We need the removable top guard of a 37 g toy drone. It keeps four propellers off walls and palms and must let their air through. Heights are from the ground, radii from the centre.
- Propellers: 18 mm radius, axes at radius 32 on the diagonals, hub tops at 30.
- Lower frame: a hoop of outer radius 52.55, underside at 25.8 near the front and rear. On each diagonal a lug at radius 54.4, top face at 22.6, takes a 1.4 x 5 screw from below, its head seated at 21.3.
- A light cone rises through the middle: radius 4.1 at height 49.2, narrowing above.
- Front and rear, at height 27.7, it holds a black ring with a 5.06 barrel and a 5.7 flange, pushed in from inside. Sensor caps behind reach radius 50.8, height 31.2.

It takes 10 N down at the top, and a 1 m fall. Stay within 130 across. 200,000 a year.

The guard must be open, light and forgiving, so it is a lattice dome moulded in impact polypropylene, which whitens in a crash where a stiffer plastic may crack. The core is the dome's inside; side cores from four sides form the loops' slots and the eye holes.

Ribs are 1.15 mm wide and 1.55 mm deep, with rounded upper edges. They run from a crown ring of 4.4 mm inner radius, which clears the cone by about 0.3 mm, to a rim band 1.2 mm thick. The tips have about 2.5 mm of room at the diagonals.

Four bumpers reach 57.5 mm radius and hold the screw pilots. They meet a flat wall first only within about 20° of a diagonal. Head-on, tail-on or sideways they reach only about 44.5 mm, and the rim's collars take the blow at 54.4 mm, at front and rear together with the black rings, so the fall must be tried on these too. Four hooks catch about 0.4 mm under the hoop near the front and rear, where there are no screws. A window above each hook lets the cavity reach down and form the top of its barb without a slide. The eye holes are 5.0 mm, a light press on the rings. Strength under 10 N and in the fall is still to be tested.

CAD program (FreeCAD, mm):

```python
"""Upper cage."""

import FreeCAD as App
import Part
from FreeCAD import Vector
from math import acos, asin, atan2, cos, degrees, radians, sin, tan

DRAFT, SHUT_OFF = 1, 3
AXES = (0, 90, 180, 270)
DIAGONALS = (45, 135, 225, 315)
SCREW_PILOT = 1.1
DOME_R, DOME_TOP, KNEE_R, KNEE_ANGLE = 90, 51, 13.5, 32.5
RIB_W, RIB_H, RIB_EDGE, RIB_DRAFT, RIB_FOOT = 1.15, 1.55, 0.4, 0.6, 28
CROWN_IN, CROWN_OUT = 4.4, 6.6
FORK, OCTAGON, OCTAGON_FOOT = (28.7, 45), (41.3, 13.3), (56, 21.6)
TRAPEZOID, TRAPEZOID_FOOT = (24.9, 15.2), (56, 40)
RIM_R, RIM_IN, RIM_Z, RIM_BOTTOM, RIM_TOP = 54.1, 52.9, 27.7, 26, 29.6
LOOP_R, LOOP_IN, BUMPER_R, BUMPER_HALF = 54.3, 52.2, 58.2, 9.5
LOOP = [(3.6, 32.7), (8.5, 32), (15.9, 32.7), (18.4, 29.2), (18.4, 26.4), (15.9, 23.3), (8.5, 24.1), (3.6, 22.6)]
LOOP_SLOT = [(3.3, 27.7), (6, 30.2), (14.6, 30.6), (16.8, 27.9), (14.6, 25.1), (6, 25.6)]
LOOP_PINHOLE = (53.2, -10.3)
COLLAR = [(3.4, 32.1), (5.4, 29.2), (5.4, 26.2), (3.4, 23.4)]
COLLAR_FACE, EYE_D = 54.4, 5
EYE_FLANGE_D = 5.7
EYE_FLANGE_T = 0.9
EYE_FLANGE_R = 51.95
CORNER_SCREW_R, CORNER_Z, CORNER_ROOF = 54.4, 22.6, 30.8  # a screw from below in each bumper
HOOKS, HOOK_W, HOOK_BARB, HOOK_Z = (79.3, 100.7, 259.3, 280.7), 3.6, 0.75, 25.7

UP = Vector(0, 0, 1)


def polar(radius, angle):
    return radius * cos(radians(angle)), radius * sin(radians(angle))


def lean(height, angle=DRAFT):
    return height * tan(radians(angle))


def both_sides(half):
    """An outline from its half at positive first coordinates."""
    return [*half, *[(-a, b) for a, b in reversed(half)]]


def both_edges(half):
    """An outline from its half at positive second coordinates."""
    return [*half, *[(a, -b) for a, b in reversed(half)]]


def around(shape, angles):
    return [shape.rotated(Vector(), UP, angle) for angle in angles]


def corners(points):
    """Each point between the one before and the one after it."""
    return zip([points[-1], *points], points, [*points[1:], points[0]])


def outline(points, radius=0):
    """A flat face, with its corners rounded if there is a radius."""
    if not radius:
        return Part.Face(Part.makePolygon([*points, points[0]]))
    arcs = []
    for before, corner, after in corners(points):
        u, v = (before - corner).normalize(), (after - corner).normalize()
        half = u.getAngle(v) / 2
        reach = radius / tan(half)
        middle = (u + v).normalize() * (radius / sin(half) - radius)
        arcs.append((corner + u * reach, corner + middle, corner + v * reach))
    edges = []
    for arc, following in zip(arcs, [*arcs[1:], arcs[0]]):
        edges += [Part.Arc(*arc).toShape(), Part.LineSegment(arc[2], following[0]).toShape()]
    return Part.Face(Part.Wire(edges))


def turned(profile):
    """A solid of revolution about z, from (radius, z) corners; its seam is at -x."""
    return outline([Vector(-r, 0, z) for r, z in profile]).revolve(Vector(), UP, 360)


def post(radius, z0, z1, at=(0, 0), draft=DRAFT):
    """A round boss or core pin that narrows from z0 to z1."""
    pin = turned([(0, z0), (radius, z0), (radius - lean(abs(z1 - z0), draft), z1), (0, z1)])
    return pin.translated(Vector(*at))


def frustum(low, high, z0, z1):
    """A solid with flat flanks between two plans with as many corners."""
    low, high = [p + UP * z0 for p in low], [p + UP * z1 for p in high]
    flanks = [[low[i - 1], low[i], high[i], high[i - 1]] for i in range(len(low))]
    return Part.makeSolid(Part.makeShell([outline(points) for points in (low, high, *flanks)]))


def sector(middle, r0, r1, z0, z1, start, end):
    """A slice of a cone about an upright axis, between two directions."""
    low, high, out = middle + UP * z0, middle + UP * z1, Vector(*polar(1, start))
    return outline([low, low + out * r0, high + out * r1, high]).revolve(low, UP, end - start)


def upright(plan, z0, z1, draft=0):
    """An anticlockwise plan drawn from z0 up to z1, narrowing on its way."""
    low, high, step = [Vector(*p) for p in plan], [], lean(z1 - z0, draft)
    for before, corner, after in corners(low):
        u, v = (corner - before).normalize(), (after - corner).normalize()
        high.append(corner + (v - u) * (step / u.cross(v).z))
    return frustum(low, high, z0, z1)


def along_x(section, x0, x1, radius=0):
    """A (y, z) section drawn along x."""
    return outline([Vector(x0, y, z) for y, z in section], radius).extrude(Vector(x1 - x0, 0, 0))


def across_y(side, half):
    """An (x, z) side view drawn to each side of y = 0."""
    return outline([Vector(x, -half, z) for x, z in side]).extrude(Vector(0, 2 * half, 0))


def dome(sink, edge_r, bottom):
    """All that lies under the dome, sunk by so much, out to a drafted wall at edge_r."""
    def reach(radius, angle):
        x, z = polar(radius, angle)
        return Vector(x, 0, z)

    big, small = DOME_R - sink, KNEE_R - sink
    centre = Vector(0, 0, DOME_TOP - DOME_R)
    knee = centre + reach(DOME_R - KNEE_R, 90 - KNEE_ANGLE)
    last = degrees(asin((edge_r - knee.x) / small))
    crown = [centre + reach(big, 90 - a) for a in (0, KNEE_ANGLE / 2, KNEE_ANGLE)]
    bend = [knee + reach(small, 90 - a) for a in (KNEE_ANGLE, (KNEE_ANGLE + last) / 2, last)]
    edge = bend[2]
    wall = Part.makePolygon([edge, Vector(edge.x + lean(edge.z - bottom), 0, bottom), Vector(0, 0, bottom), crown[0]])
    profile = Part.Wire([Part.Arc(*crown).toShape(), Part.Arc(*bend).toShape(), *wall.Edges])
    return Part.Face(profile).revolve(Vector(), UP, 360)


def rib_swell(radius):
    """What a rib gains a side by its draft, from the dome down to RIB_FOOT."""
    return lean(DOME_TOP - DOME_R + (DOME_R ** 2 - radius ** 2) ** 0.5 - RIB_EDGE - RIB_FOOT, RIB_DRAFT)


def rib_lines(start, end):
    """A rib's nodes, each with the half width at RIB_FOOT, and the directions its left and right flanks face."""
    a, b = Vector(*polar(*start)), Vector(*polar(*end))
    half_a, half_b = RIB_W / 2 + rib_swell(start[0]), RIB_W / 2 + rib_swell(end[0])
    way, flank = degrees(atan2(b.y - a.y, b.x - a.x)), degrees(acos((half_a - half_b) / (b - a).Length))
    return a, half_a, b, half_b, way + flank, way - flank


def rib(start, end):
    """A drafted rib between two nodes, from RIB_FOOT to above the dome."""
    a, half_a, b, half_b, left, right = rib_lines(start, end)
    left, right = Vector(*polar(1, left)), Vector(*polar(1, right))
    top = DOME_TOP + 1
    low, high = ([a, a + left * (half_a - d), b + left * (half_b - d), b, b + right * (half_b - d), a + right * (half_a - d)]
                 for d in (0, lean(top - RIB_FOOT, RIB_DRAFT)))
    return frustum(low, high, RIB_FOOT, top)


def lattice_quarter():
    """The ribs between two meridians, with their upper edges rounded."""
    top = DOME_TOP + 1
    narrow = lean(top - RIB_FOOT, RIB_DRAFT)
    ribs = [((CROWN_OUT - 1, 0), (56, 0)), (FORK, OCTAGON), (OCTAGON, OCTAGON_FOOT), (TRAPEZOID, TRAPEZOID_FOOT)]
    ribs += [((r, a), (r, -a)) for r, a in (OCTAGON, TRAPEZOID)]
    half = [rib(start, end) for start, end in ribs]
    # the trapezoid's corner is round on its outside
    node, node_half, _, _, left, _ = rib_lines(TRAPEZOID, TRAPEZOID_FOOT)
    half.append(sector(node, node_half, node_half - narrow, RIB_FOOT, top, left, 180))
    other = [shape.mirror(Vector(), Vector(1, -1, 0)) for shape in half]
    crown_in, crown_out = CROWN_IN - rib_swell(CROWN_IN), CROWN_OUT + rib_swell(CROWN_OUT)
    crown = turned([(crown_in, RIB_FOOT), (crown_out, RIB_FOOT), (crown_out - narrow, top), (crown_in + narrow, top)])
    quarter = crown.multiFuse([rib((CROWN_OUT - 1, 45), FORK), *half, *other]).removeSplitter()
    quarter = quarter.common(Part.makeBox(60, 60, 60))
    quarter = quarter.common(dome(0, RIM_R - 0.15, 29.2).rotated(Vector(), UP, 180))
    tops = [f for f in quarter.Faces if isinstance(f.Surface, (Part.Sphere, Part.Toroid))]
    # not the edges on the two meridians, nor the level ones at the knee and the rim
    edges = [e for f in tops for e in f.Edges
             if min(e.CenterOfMass.x, e.CenterOfMass.y) > 0.01
             and (e.BoundBox.ZLength > 0.01 or max(e.BoundBox.XMax, e.BoundBox.YMax) < 10)]
    return quarter.makeFillet(RIB_EDGE, edges)


def bumper():
    """The loops' outer wall with the bumper's nose, about +x."""
    height, nose_r = 6, 6
    narrow = lean(height)
    root = Vector(*polar(LOOP_R, degrees(asin(BUMPER_HALF / LOOP_R))))
    way = (Vector(BUMPER_R, 0, 0) - root).normalize()
    out = Vector(-way.y, way.x, 0)
    middle = Vector(BUMPER_R - nose_r / out.x, 0, 0)
    plans = []
    for d in (0, narrow):
        tip = middle + out * (nose_r - d)
        end = tip - way * 14
        plans.append([middle, tip, end, Vector(end.x, -end.y, 0), Vector(tip.x, -tip.y, 0)])
    turn = degrees(atan2(out.y, out.x))
    nose = [frustum(*plans, RIM_Z, RIM_Z + height),
            sector(middle, nose_r, nose_r - narrow, RIM_Z, RIM_Z + height, -turn, turn)]
    nose += [shape.mirror(Vector(0, 0, RIM_Z), UP) for shape in nose]
    wall = turned([(45, RIM_Z - height), (LOOP_R - narrow, RIM_Z - height), (LOOP_R, RIM_Z), (LOOP_R - narrow, RIM_Z + height), (45, RIM_Z + height)])
    return wall.multiFuse(nose).removeSplitter()


def corner_pockets():
    """The room beside and around the screw boss in a bumper."""
    pocket = upright([(50, 1.5), (56.1, 1.5), (52.6, 9), (50, 9)], 20, CORNER_ROOF, DRAFT / 2)
    return [pocket, pocket.mirror(Vector(), Vector(0, 1, 0))]


def corner_pilot():
    return post(SCREW_PILOT / 2 + 0.03, CORNER_Z - 1, 28, (CORNER_SCREW_R, 0), 0.6)


def hook_window(top):
    """The way down to a hook's barb, past the band's inner lip."""
    return upright(both_edges([(RIM_IN, HOOK_W / 2 + 0.1), (50, HOOK_W / 2 + 0.1)]), HOOK_Z, top, -SHUT_OFF)


def eye_hole(reach):
    mouth = EYE_D / 2 + 0.15
    hole = turned([(0, 51), (EYE_D / 2, 51), (EYE_D / 2, 54.1), (mouth, 54.3), (mouth, reach), (0, reach)])
    return hole.rotated(Vector(), Vector(0, 1, 0), 90).translated(Vector(0, 0, RIM_Z))


def eye_seat():
    """The flat inside a collar on which an eye ring's flange lands; it is open downward."""
    face = EYE_FLANGE_R + EYE_FLANGE_T + 0.03
    half, bottom = (EYE_FLANGE_D + 0.3) / 2, 22
    foot = half + lean(RIM_Z - bottom)
    left, right = Vector(51, half, RIM_Z), Vector(51, -half, RIM_Z)
    roof = Part.Arc(left, Vector(51, 0, RIM_Z + half), right).toShape()
    sides = Part.makePolygon([right, Vector(51, -foot, bottom), Vector(51, foot, bottom), left])
    seat = Part.Face(Part.Wire([roof, *sides.Edges])).extrude(Vector(3, 0, 0))
    return seat.common(across_y([(50, 21), (face + lean(RIM_Z - 21, 0.6), 21), (face - lean(32 - RIM_Z, 0.6), 32), (50, 32)], 4))


def loop_slots():
    """The two slots nearest +x."""
    # they flare toward the bumpers, so that one slide along x forms both
    sections = []
    for x in (38.5, 51):
        across = [(x - t * 2 ** 0.5 if t < BUMPER_HALF else LOOP_R * sin(radians(45) - asin(t / LOOP_R)) - lean(x - 48), z + lean(x - 45) * (z - RIM_Z) / 2.5) for t, z in LOOP_SLOT]
        sections.append(outline([Vector(x, y, z) for y, z in across], 1.4).OuterWire)
    slot = Part.makeLoft(sections, True, True)
    return [slot, slot.mirror(Vector(), Vector(0, 1, 0))]


def hooks():
    side = [(RIM_IN + 0.05, 27), (RIM_IN + 0.05, HOOK_Z), (RIM_IN - HOOK_BARB, HOOK_Z), (RIM_IN - HOOK_BARB, HOOK_Z - 0.4), (RIM_IN + 0.1, 24.3), (53.9, 24.3), (53.95, 27)]
    return around(across_y(side, HOOK_W / 2), HOOKS)


def upper_cage_skin():
    """Lattice, band, loops and collars, before the inside is taken out."""
    loop = bumper().common(along_x(both_sides(LOOP), 40, 60, 2))
    loop = loop.common(turned([(LOOP_IN, 20), (60, 20), (60, 29.2), (56.4, 31.8), (54, 32.9), (LOOP_IN - lean(13), 33)]))
    collar = along_x(both_sides(COLLAR), 48, 56, 1.2)
    collar = collar.common(across_y([(48, 20), (COLLAR_FACE - lean(7.7), 20), (COLLAR_FACE, RIM_Z), (COLLAR_FACE - lean(7.3), 35), (48, 35)], 8))
    collar = collar.cut(post(LOOP_IN, 35, 20))
    band = turned([(51, RIM_BOTTOM), (RIM_R - lean(1.7), RIM_BOTTOM), (RIM_R, RIM_Z), (RIM_R - lean(1.5), RIM_TOP - 0.4), (RIM_R - 0.4, RIM_TOP), (51, RIM_TOP)])
    quarters = around(lattice_quarter(), AXES)
    skin = quarters[0].multiFuse(quarters[1:]).removeSplitter()
    skin = skin.fuse(band)
    skin = skin.multiFuse(around(loop, DIAGONALS) + around(collar, AXES)).removeSplitter()
    return skin.cut(around(post(0.5, 34, 31.6, polar(*LOOP_PINHOLE), 0), DIAGONALS))


def make_upper_cage():
    cage = upper_cage_skin()
    cage = cage.cut(dome(RIB_H, RIM_IN, 18))
    cage = cage.cut(around(hook_window(RIM_TOP + 1), HOOKS))
    cage = cage.multiFuse(hooks()).removeSplitter()
    cage = cage.cut([copy for pocket in corner_pockets() for copy in around(pocket, DIAGONALS)])
    cage = cage.cut([copy for slot in loop_slots() for copy in around(slot, AXES)])
    cage = cage.cut(around(eye_hole(56), (90, 270)) + around(eye_seat(), (90, 270)))
    return cage.cut(around(corner_pilot(), DIAGONALS))


result = make_upper_cage()
Part.show(result)
```
